This is the outer cover of a cycler's heated lid. It hides the mechanism, keeps hands off hot parts and limits the closing lever's swing. Datum: the knob's upright axis and the lid's lower edge; y to the rear.

Inside, a steel frame has flat sides at x ±69, each with an M4 thread at y 44, height 25. Near the axis the mechanism rises to height 65.5 out to x ±47. Beside it, the frame's lugs for the lever's pivots reach x ±51.5, up to height 59. A flat bezel, 141.2 x 114.2 mm, centred at y -2, closes the underside. Hinge posts need the space behind y 55 free up to height 21.

The knob's sleeve, 28 mm across, comes out at the top. Lever arms swing outside, inner faces at x ±56, on pivots at y 5, height 54, with 8 mm spacers reaching in to the frame. A 5 mm pin on each arm, 10 mm from the pivot, also reaches in and sweeps 90° upward, from 4° below level in front of the pivot. Lowered, the arm's underside is at height 46. Hands push with up to 40 N. 3,000 a year, flame-retardant.

The cover is a thin shell with a shaped top, so it is moulded in PC-ABS V0 with 2.5 mm walls, 1.5 mm where the front is sunk. It draws upward with 1 to 1.5° of draft, 0.6° on the small ribs, and only the side holes need slides.

A low body, 147 x 120 mm, fits over bezel and frame. Only the middle has to be tall, so a narrower tower, 110 mm wide, rises from it. That leaves the lever's arms about 1.5 mm beside its walls. The crown is gently domed and has a 29 mm hole for the knob's sleeve.

Each tower wall has an 8.4 mm hole for the pivot's spacer and a curved slot, 5.6 mm wide, for the 5 mm pin. The slot's end stops the raised lever. A small rib on the shoulder, 34 mm in front of the axis, meets the arm at height 46 and stops it when lowered.

The rear edge is cut up to height 21 for the hinge posts. One screw a side, in a shallow spotface, holds the shell to the frame. Four shallow marks around the knob show quarter turns.

The part in CadQuery (millimetres):

```python
"""Lid shell, in the cycler's coordinates: the knob's axis is at y 63, the lid's lower edge at z 188."""

from math import cos, radians, sin, tan
import cadquery as cq

FAR = 320


def slope(degrees):
    return tan(radians(degrees))


SKIN = 2.5
AXIS_Y = 63
LID = (147, 120)
LID_Y = 61
LID_Z = 188
SHOULDER = 226
CROWN = 260
LID_EDGE = [(-FAR, LID_Z), (116, LID_Z), (117.5, 209), (FAR, 209)]
LEVER_PIVOT = (68, 242)
LEVER_SWING = 90
CRANK = 10
PAST_CENTRE = 4
ARM_X = 56
FRAME_HALF = 69
LID_SCREW = (107, 213)
LID_SEAT = 72.5


def polar(centre, radius, degrees):
    a = radians(degrees)
    return (centre[0] + radius * cos(a), centre[1] + radius * sin(a))


def pad(size, z0, z1, at=(0, 0), r=0, draft=0):
    """A rectangle with corner radius r, from z0 to z1, narrowing by its draft."""
    def ring(less, z):
        wire = cq.Wire.makePolygon(
            [cq.Vector(at[0] + i * (size[0] / 2 - less), at[1] + k * (size[1] / 2 - less), z)
             for i, k in ((-1, -1), (1, -1), (1, 1), (-1, 1))],
            close=True,
        )
        return wire.fillet(r - less, wire.Vertices()) if r else wire

    rings = [ring(0, z0), ring(abs(z1 - z0) * slope(draft), z1)]
    return cq.Workplane(obj=cq.Solid.makeLoft(rings, True))


def pin(d, x0, x1, at):
    """A cylinder along X, at a (y, z) place."""
    return cq.Workplane("YZ", origin=(x0, 0, 0)).center(*at).circle(d / 2).extrude(x1 - x0)


def dome(inset=0):
    """The crowned top that the lid and its lever share."""
    centre = (LEVER_PIVOT[0], CROWN - 235)
    start, middle, end = [polar(centre, 235 - inset, a) for a in (70, 97.5, 125)]
    return (
        cq.Workplane("YZ")
        .moveTo(*start)
        .threePointArc(middle, end)
        .lineTo(end[0], 170)
        .lineTo(start[0], 170)
        .close()
        .revolve(24, (0, CROWN - 550), (1, CROWN - 550))
        .rotate((0, 0, CROWN - 550), (0, 1, CROWN - 550), -12)
    )


def lid_form(inset=0):
    base = (
        pad([v - 2 * inset for v in LID], LID_Z - 2, SHOULDER - inset, (0, LID_Y), 5 - inset, 1.5)
        .faces(">Z").edges().fillet(3 - inset)
    )
    tower = (
        pad((110 - 2 * inset, 78 - 2 * inset), 215, 270, (0, 60.5), 6 - inset, 1)
        .intersect(dome(inset))
        .faces(">Z").edges().fillet(3 - inset)
    )
    return base.union(tower)


def lid_holes():
    """Cuts in the right wall: lever pivot, crank pin's arc, shell screw with its spotface, and a blind dimple low at the front."""
    a0 = 180 + PAST_CENTRE - LEVER_SWING + 1.7
    a1 = a0 + LEVER_SWING
    middle = (a0 + a1) / 2
    half = 5.6 / 2
    inner, outer = CRANK - half, CRANK + half
    slot = (
        cq.Workplane("YZ", origin=(50, 0, 0))
        .moveTo(*polar(LEVER_PIVOT, outer, a0))
        .threePointArc(polar(LEVER_PIVOT, outer, middle), polar(LEVER_PIVOT, outer, a1))
        .threePointArc(polar(polar(LEVER_PIVOT, CRANK, a1), half, a1 + 90), polar(LEVER_PIVOT, inner, a1))
        .threePointArc(polar(LEVER_PIVOT, inner, middle), polar(LEVER_PIVOT, inner, a0))
        .threePointArc(polar(polar(LEVER_PIVOT, CRANK, a0), half, a0 - 90), polar(LEVER_PIVOT, outer, a0))
        .close()
        .extrude(70)
    )
    return (
        pin(8.4, 50, 120, LEVER_PIVOT)
        .union(pin(4.4, FRAME_HALF - 1, 120, LID_SCREW))
        .union(pin(11.4, LID_SEAT, 120, LID_SCREW))
        .union(pin(2.5, LID[0] / 2 - 1.2, 120, (13, LID_Z + 4)))
        .union(slot)
    )


lid = lid_form()
below_edge = (
    cq.Workplane("YZ", origin=(-FAR, 0, 0))
    .polyline([*LID_EDGE, (FAR, 0), (-FAR, 0)])
    .close()
    .extrude(2 * FAR)
)
right_half = cq.Workplane("XY").box(FAR, 2 * FAR, 2 * FAR, centered=(False, True, True))

body = (
    lid.cut(lid_form(SKIN))
    .cut(below_edge)
    # stops the lowered lever's arm
    .union(pad((6, 3), SHOULDER - 1, LEVER_PIVOT[1] - 8, (ARM_X, 29), draft=0.6))
    .union(pad((3, 10), SHOULDER - 2, LID_SCREW[1] - 5, (FRAME_HALF + 1.4, LID_SCREW[0]), draft=0.6))
    .cut(lid_holes())
    .intersect(right_half)
    .mirror("YZ", union=True)
)

# sunk front between two cheeks
front = (
    pad((124, 6), LID_Z + 9, SHOULDER, (0, LID_Y - LID[1] / 2), draft=-2)
    .cut(lid.translate((0, 1, 0)))
)

bore = cq.Workplane("XY", origin=(0, AXIS_Y, 250)).circle(29 / 2).extrude(CROWN + 1 - 250)

# quarter-turn marks
marks = (
    cq.Workplane("XY", origin=(0, AXIS_Y, CROWN))
    .polarArray(27, 0, 360, 4)
    .box(4, 1.2, 10)
    .cut(dome(0.4))
)

result = body.cut(front).cut(bore).cut(marks)
```
